This handle opens a pressure cooker's lid and then lifts it. It folds into a half-ring recess of the lid's housing and swings up by 80°. One per cooker, 100,000 a year.

Datum: lid centre, z = 0 on its flat middle; the half ring lies on the +x side.
- Recess: 49 to 74 mm radius, floor at z = 14, ending at x = -11.4. From there to x = 10.3 the floor is open, out to y = ±64.8, so that cranks can reach down through it; the edge at x = 10.3 stops them at 80°.
- Pivot: two 4 mm pins along y at x = 0, z = 18.5, reaching from the housing out to y = ±64.
- Cam plate below: two upright ears, at y = ±58 to 59.5, each with a 4.3 mm fork. The handle drives each through a bought 4 x 12 mm steel pin, at x = -7.4, z = 9.7 when folded and at x = +7.4 when raised. The plate's flat lies at z = 3.3 to 4.8 and has a window 7.6 mm wide under each pin, from y = ±49.5 to ±55.2, where a crank may dip in mid-swing.

When pressure locks the plate, a user may still heave with 100 N about 65 mm from the pivots. Steam and wet hands.

The pin positions fix the cranks: 11.5 mm long, 40° either side of upright. The heave puts 100 × 65 / 8.8 = 740 N on the plate, so 370 N on each pin.

Each crank therefore has two cheeks, one either side of the ear, and the pin is held at both ends. The outer cheek is nearer to the ear and takes about 240 N: 240 / (3.4 × 4) = 18 MPa in its bore, which glass-filled nylon takes. The crank pins are pressed into 3.95 mm bores.

The whole handle is one injection moulding. The ring runs from 51 to 71.5 mm radius and is 9 mm high. It is hollow below, with walls near 2.3 mm so that it cools evenly. The cheeks run up into the hollow as webs, and a rib ties the outer one to the wall. All bores lie along y, so one slide at each end cores them; the pivot bores widen outward to release it.

The part in CadQuery (millimetres):

```python
"""Arc handle."""

from math import cos, radians, sin
import cadquery as cq

WALL = 2.3
RECESS_IN = 49
RECESS_Z = 14
ARC_IN, ARC_OUT, HUB_R, SWING = 51, 71.5, 4.5, 80
PIVOT_Z = RECESS_Z + HUB_R
PIVOT_D = 4
THRUST_Y = RECESS_IN + 0.6
CRANK = 11.5
NOSE_R = 3.5
CHEEK_W = 4
CHEEKS = (51, 60)
CRANK_PIN_D = 4
CRANK_X, CRANK_Z = -CRANK * sin(radians(SWING / 2)), PIVOT_Z - CRANK * cos(radians(SWING / 2))


def turned(points, inner_r, outer_r):
    """The solid of revolution about z of an outline in (r, z), its top edges rounded."""
    ring = cq.Workplane("XZ").polyline(points).close().revolve(360, (0, 0, 0), (0, 1, 0))
    ring = ring.faces(">Z").edges(cq.selectors.RadiusNthSelector(0)).fillet(inner_r)
    return ring.faces(">Z").edges(cq.selectors.RadiusNthSelector(-1)).fillet(outer_r)


def arc_room():
    """The hollow under the arc handle; at each end the crank's two cheeks run up into it as webs, and a rib ties the outer one to the wall."""
    top = PIVOT_Z + HUB_R - 2.5
    depth = top - RECESS_Z + 1
    room = turned(
        [(ARC_IN + WALL, RECESS_Z - 1), (ARC_OUT - WALL, RECESS_Z - 1), (ARC_OUT - WALL - 0.25, top), (ARC_IN + WALL + 0.25, top)],
        inner_r=2,
        outer_r=1,
    )
    front = (
        cq.Workplane(cq.Plane(origin=(-1.8, 0, PIVOT_Z), xDir=(0, 1, 0), normal=(40, 0, -1)))
        .rect(4 * ARC_OUT, 4 * ARC_OUT)
        .extrude(2 * ARC_OUT)
    )
    webs = (
        cq.Workplane("XY", origin=(0, 0, top))
        .pushPoints([(0, side * (y + CHEEK_W / 2)) for y in CHEEKS for side in (1, -1)])
        .rect(2 * HUB_R, CHEEK_W + 0.3)
        .extrude(-depth, taper=1)
    )
    ribs = (
        cq.Workplane("XY", origin=(0, 0, top))
        .pushPoints([(0, side * (CHEEKS[1] + CHEEK_W / 2)) for side in (1, -1)])
        .rect(ARC_OUT, 1.7)
        .extrude(-depth, taper=1)
    )
    return room.intersect(front).cut(webs.union(ribs))


def handle_bores(side):
    """The pivot pin's bore and the crank pin's, at one end of the arc."""
    pivot, crank = (cq.Vector(x, side * THRUST_Y, z) for x, z in ((0, PIVOT_Z), (CRANK_X, CRANK_Z)))
    out = cq.Vector(0, side, 0)
    return [cq.Solid.makeCone(PIVOT_D / 2 + 0.1, PIVOT_D / 2 + 0.55, 50, pivot, out),  # its core draws out through the outer wall, down in the recess
            cq.Solid.makeCylinder(CRANK_PIN_D / 2 - 0.025, 50, crank, out)]


def cheek_slices():
    """Where the cranks' cheeks lie, one each side of an ear of the cam plate; they narrow downward."""
    wedge = (
        cq.Workplane("YZ", origin=(-30, 0, 0))
        .polyline([(0.25, 0), (CHEEK_W - 0.25, 0), (CHEEK_W, PIVOT_Z + HUB_R), (0, PIVOT_Z + HUB_R)])
        .close()
        .extrude(60)
    )
    return [wedge.translate((0, y, 0)) for y in (*CHEEKS, *(-y - CHEEK_W for y in CHEEKS))]


def make_arc_handle():
    top = PIVOT_Z + HUB_R
    cranks = (
        cq.Workplane("XZ")
        .transformed(offset=(0, PIVOT_Z, 0), rotate=(0, 0, 90 - SWING / 2))
        .polyline([(0, HUB_R - 0.3), (-CRANK, NOSE_R), (-CRANK, -NOSE_R), (0, -HUB_R + 0.3)])
        .close()
        .extrude(ARC_OUT, both=True)
        .moveTo(-CRANK, 0)
        .circle(NOSE_R)
        .extrude(ARC_OUT, both=True)
    )
    slot = (
        cq.Workplane("XZ")
        .center(ARC_OUT / 2, PIVOT_Z)
        .slot2D(ARC_OUT + 2 * HUB_R, 2 * HUB_R)
        .extrude(ARC_OUT, both=True)
    )
    handle = (
        turned(
            [(ARC_IN, RECESS_Z), (ARC_OUT, RECESS_Z), (ARC_OUT - 0.25, top), (ARC_IN + 0.25, top)],
            inner_r=3.5,
            outer_r=2,
        )
        .intersect(slot)
        .cut(arc_room())
    )
    for cheek in cheek_slices():
        handle = handle.union(cranks.intersect(cheek))
    for side in (1, -1):
        collar = (  # thrust collar
            cq.Workplane("XZ", origin=(0, side * THRUST_Y, PIVOT_Z))
            .moveTo(0, -HUB_R)
            .lineTo(3.2, -HUB_R)
            .lineTo(3.2, 0)
            .threePointArc((-3.2 * cos(radians(45)), 3.2 * sin(radians(45))), (0, -3.2))
            .close()
            .extrude(-side * WALL)
        )
        handle = handle.union(collar)
        for bore in handle_bores(side):
            handle = handle.cut(cq.Workplane(obj=bore))
    return handle


result = make_arc_handle()
```
